Please bridge the gap between a bobbin track and the nest post that it feeds. Bobbins slide through by their own weight, on a deck that leans 30°.

With x downhill from the nest's axis and z up from the deck, the track ends at x = -99 and the post begins at x = -23. The track has a groove 10.6 wide, its floor at z = 88 and its shoulders at 92. Its side rails stand from 16.5 to 24.5 each side of the centre and end at z = 96. The post's floor is at 87.7. A cover strip 14 wide runs along the centre line above the track and on over this gap, its underside at z = 97.

Each bobbin rides on a flange 10 wide and 1 thick; its 16 mm wide body starts 4.4 above the flange's underside. The support below is flat at z = 56, with M5 threads on the centre line at x = -88 and -68. On every cycle a finger, driven with up to 68 N, pushes the queue back. We build 60 machines a year.

The bobbins must not notice this joint. The channel therefore repeats the track's section, 0.15 lower: a groove 10.6 wide with its floor at 87.85, and shoulders at 91.85. The bobbin's body passes 0.4 above the shoulders, so only the flange rubs. The floor lies 0.15 under the track's and ends 0.15 above the post's, so that each joint is a step down in the direction of travel.

With its floor level with the track's, a block that comes out even 0.05 high puts an edge in the way of bobbins that have only their weight to push them. So the floor's height over the underside, 31.85, is held to 0.05 either way, and the track's designer is asked to hold the track's 32 as closely. The step at the track is then 0.05 to 0.25. The support under both is set on its slotted riser at assembly, to leave 0.15 at the post.

The finger pushes the queue back by about 1.5, and no flange's rear edge meets a step on the way: with bobbins 14 long, the nearest ones stop 6.5 short of the track and 1 short of this block.

The block is 75.3 long. That leaves 0.2 to the track and 0.5 to the post, and once the track's cover is off it slides out sideways without disturbing either. Its sides continue the line of the rails up to z = 96.

It is sawn from mild steel, and its ends, underside and channel are milled, as a saw cut would not hold the 0.2 at the track; the load is far too small to ask for more. Two M5 screws go down through the groove. Their heads sit in 9.5 mm counterbores, 5.5 deep, narrower than the groove and half a millimetre under the floor.

The model, in build123d:

```python
"""Entry block."""

import math
from build123d import *

TRACK_END = -99
TRACK_Z = 56
TRACK_FLOOR = 88
TRACK_W = 33
RAIL_T = 8
RAIL_H = 28
GROOVE_W = 10.6
GROOVE_H = 4
RAIL_Z = 82
POST_L = 46
CLEAR = {3: 3.4, 4: 4.5, 5: 5.5, 6: 6.6, 8: 9, 10: 11, 12: 13.5, 16: 17.5}
CAP_HEAD = {3: 5.5, 4: 7, 5: 8.5, 6: 10, 8: 13, 10: 16, 12: 18, 16: 24}
Z = Vector(0, 0, 1)
CUTS = Mode.SUBTRACT


def frame(origin, z_dir, x_dir=None):
    return Location(Plane(origin=Vector(origin), x_dir=x_dir, z_dir=Vector(z_dir)))


def on_z(points, z):
    return [(a, b, z) for a, b in points]


def at(base, points, way=None):
    """Places at the points of a frame, each with its z along way."""
    return [base * (frame(p, way) if way else Pos(*p)) for p in points]


WORLD = Location()
ENTRY_SCREWS = [(-88, 0), (-68, 0)]


def block(x0, x1, y0, y1, z0, z1, mode=Mode.ADD):
    with Locations((x0, y0, z0)):
        Box(x1 - x0, y1 - y0, z1 - z0, align=Align.MIN, mode=mode)


def holes(steps, points, way, lead=0, point=False):
    """Stepped holes from the points along way; steps: (diameter, depth) from the mouth inward."""
    profile, depth = [(0, 0)], 0
    for d, deep in steps:
        profile += [(d / 2 + lead, 0), (d / 2, lead), (d / 2, deep)] if lead and not depth else [(d / 2, depth), (d / 2, deep)]
        depth = deep
    profile.append((0, depth + point * steps[-1][0] / 2 / math.tan(math.radians(59))))
    tool = Solid.revolve(Face(Wire.make_polygon([(r, 0, z) for r, z in profile])), 360, Axis.Z)
    with Locations(*at(WORLD, points, way)):
        add(tool, mode=CUTS)


def counterbore(m, points, depth, way=-Z):
    holes([(CAP_HEAD[m] + 1, m + 0.5), (CLEAR[m], depth)], points, way)


w, end, top = TRACK_W / 2, -POST_L / 2 - 0.5, RAIL_Z + RAIL_H / 2
floor = TRACK_FLOOR - 0.15  # a step down from the track; its height over the underside is held to 0.05 either way
with BuildPart() as part:
    block(TRACK_END + 0.2, end, -w - RAIL_T, w + RAIL_T, TRACK_Z, top)
    block(TRACK_END, end, -w, w, floor + GROOVE_H, top, CUTS)
    block(TRACK_END, end, -GROOVE_W / 2, GROOVE_W / 2, floor, top, CUTS)
    counterbore(5, on_z(ENTRY_SCREWS, floor), floor - TRACK_Z)

result = part.part
```
